This plate closes the underside of a microscope's viewing head and seats it on the arm, where it must turn full circle and lift off. Heights are from the floor of the arm's 38 mm round socket; the arm's top is at 7.5. A thumbscrew and, opposite it, two fixed M4 screws point inward at height 3.7. The socket runs 2 mm longer toward the thumbscrew, so that with the thumbscrew backed out the head slides out from under the fixed screws and lifts. They must draw the head down, and the thumbscrew presses with about 250 N. The head housing has four M3 threads facing down at height 12.5: 31 mm in front of the axis, 14 mm to each side, and 36 mm behind, 17 mm to each side. Its opening, which the plate fills, reaches 37.6 mm in front of the axis and 43 mm behind, and is 42 mm wide at the front and 47.8 mm at the back. The plate also holds, on the axis, a prism with a 14 mm square base at height 1.9, square to the housing, and a 12.7 mm lens at -0.2. A 20.6 mm light hole lies below. We need 20,000 a year.

A sideways screw pulls down only on a slope, so the foot is a round dovetail with 60 degree flanks, 37.9 mm at the floor and 29.6 mm at the neck. A push of 250 N gives 250 / tan 60 = 144 N downward at the thumbscrew without friction. With a friction of 0.2, or 11.3 degrees, it is still 250 / tan 71.3 = 85 N. Being round, the dovetail holds at any angle. Its shoulder stays 0.3 mm above the arm, so the head rests only on the socket's floor.

The plate is die cast in zinc, which holds small seats closely enough to use as cast. These are a 14.12 mm square nest for the prism and, below it, a 12.75 mm seat for the lens, over an 11.4 mm opening. The square nest aligns the prism without a jig.

Only the dovetail and its seating face are milled, in one set-up, so the head turns true. The plate itself is 3 mm thick, with four countersunk holes from below.

The part in OpenSCAD (millimetres):

```openscad
// Head plate. The floor of the arm's socket is at z = 250.5, and the front is toward -x.

$fn = 96;

SINK = 6.7;  // countersink for ISO 10642, M3
CAST_WALL = 3;
STOCK = 0.3;
DOVETAIL = 60;  // flank angle of the foot, from the horizontal
SOCKET_D = 38;
SOCKET_Z = 250.5;
HEAD_Z = 260;
HEAD_PLAN = [[45.5, -26.5, 4], [45.5, 26.5, 4], [-37, 23.5, 5], [-41, 0, 60], [-37, -23.5, 5]];
HEAD_SCREWS = [[-31, -14], [-31, 14], [36, -17], [36, 17]];
TILTING = 14;
TILTING_Z = 252.4;
TUBE_LENS_D = 12.7;
TUBE_LENS_Z = 250.3;

eps = 0.01;
skin = 0.001;  // thickness of the end slices of a drafted pad

function flare(depth) = depth / tan(DOVETAIL);

// Points of the arc that rounds a corner (x, y, radius) of a convex, counterclockwise plan.
function rounded(before, here, after, steps = 24) =
    let (
        a = atan2(here[1] - before[1], here[0] - before[0]) - 90,
        b = atan2(after[1] - here[1], after[0] - here[0]) - 90,
        turn = (b - a + 360) % 360,
        middle = a + turn / 2,
        reach = here[2] / cos(turn / 2),
        x = here[0] - reach * cos(middle),
        y = here[1] - reach * sin(middle)
    )
    [for (i = [0 : steps]) let (t = a + turn * i / steps) [x + here[2] * cos(t), y + here[2] * sin(t)]];

// A convex face from corners (x, y, radius).
module outline(corners) {
    n = len(corners);
    polygon([for (i = [0 : n - 1]) each rounded(corners[(i + n - 1) % n], corners[i], corners[(i + 1) % n])]);
}

// Extrudes a convex face from one height to another; it narrows toward the end.
module pad(start, end, draft) {
    up = end > start;
    hull() {
        translate([0, 0, up ? start : start - skin])
            linear_extrude(skin) children();
        translate([0, 0, up ? end - skin : end])
            linear_extrude(skin) offset(delta = -abs(end - start) * tan(draft)) children();
    }
}

// Corners (diameter, height), turned about z.
module spin(profile) {
    rotate_extrude() polygon([for (p = profile) [p[0] / 2, p[1]]]);
}

// A round core of diameter d at its start; it widens toward the end.
module post(d, start, end, draft) {
    translate([0, 0, start])
        cylinder(h = end - start, d1 = d, d2 = d + 2 * (end - start) * tan(draft));
}

// A through hole, countersunk from below.
module screw_hole(d, depth, sink) {
    translate([0, 0, -1]) cylinder(h = depth + 1, d = d);
    translate([0, 0, -1]) cylinder(h = 1 + skin, d = sink);
    cylinder(h = (sink - d) / 2, d1 = sink, d2 = d);
}

PLATE_TOP = HEAD_Z + CAST_WALL;
NECK_Z = HEAD_Z - 1.7;
DOVE_LAND = 0.6;
LENS_NOSE = [15.5, TUBE_LENS_Z - 1];
DOVE_NECK = SOCKET_D - 0.1 - 2 * flare(NECK_Z - SOCKET_Z - DOVE_LAND);

nest = TILTING / 2 + 0.06;

difference() {
    union() {
        pad(HEAD_Z, PLATE_TOP, 2)
            offset(delta = -(CAST_WALL - 0.3)) outline(HEAD_PLAN);
        // flange, dovetail and lens nose
        spin([
            [0, HEAD_Z], [50, HEAD_Z], [49.6, NECK_Z], [DOVE_NECK, NECK_Z],
            [SOCKET_D - 0.1, SOCKET_Z + DOVE_LAND], [SOCKET_D - 0.1, SOCKET_Z],
            [LENS_NOSE[0], SOCKET_Z], [LENS_NOSE[0], SOCKET_Z - STOCK],
            [LENS_NOSE[0] - 2 * (SOCKET_Z - STOCK - LENS_NOSE[1]) * tan(5), LENS_NOSE[1]],
            [0, LENS_NOSE[1]]
        ]);
    }
    post(25, TILTING_Z + 1.5, PLATE_TOP + eps, 3);
    // squares the tilting prism to the head
    pad(TILTING_Z + 1.5 + eps, TILTING_Z, 1)
        square(2 * nest, center = true);
    post(TUBE_LENS_D + 0.05, TUBE_LENS_Z, TILTING_Z + eps, 1);
    post(TUBE_LENS_D - 1.3, LENS_NOSE[1] - eps, TUBE_LENS_Z + eps, 3);
    for (p = HEAD_SCREWS)
        translate([p[0], p[1], HEAD_Z]) screw_hole(3.4, 4, SINK);
}
```
